Two soft strips carry the tile in a hand tile cutter, one on each side of a steel ridge that stands 3 mm above the flat deck. The tile is up to 400 mm long and lies against a stop, whose root radius ends 3 mm inside the tile's edge; beyond the tile's other end the deck is free for 45 mm. Across the cutter, the deck runs from 6.3 to 64 mm from the ridge's centreline, flat but for a groove 1.5 mm deep from 28 to 42 mm, which the strip may bridge. To break the tile, a foot presses on it 22 to 27 mm each side of that line with up to 510 N a side, and the strip must give way so that the tile can bend over the ridge, then recover. The cutter gets wet and dusty, and 100,000 strips are used a year.

Foam rubber yields under the foot and springs back afterwards. It must be a closed-cell grade, such as EPDM, because open cells would soak up water and grit. It comes as self-adhesive sheet, so a steel-rule die can cut each strip in one stroke and the strip needs no other fixing.

The thickness is 3 mm, the height of the ridge, so an unbroken tile lies flat on ridge and foam together. A width of 44 mm fits the deck, bridges the groove and reaches well past the foot's pressing points at 22 to 27 mm. The length is 410 mm: starting where the stop's root ends, the strip runs 13 mm past the near edge of the longest tile. The outline is a plain rectangle with 0.5 mm corners.

The part in CadQuery (millimetres):

```python
"""Pad. Origin in the middle of the glued underside, 29.5 mm from the ridge's centreline; x runs along the ridge."""

import cadquery as cq

RIDGE_H = 3
PAD_L, PAD_W, PAD_T, PAD_CORNER = 410, 44, RIDGE_H, 0.5

result = (
    cq.Workplane("XY")
    .rect(PAD_L, PAD_W)
    .extrude(PAD_T)
    .edges("|Z")
    .fillet(PAD_CORNER)
)
```
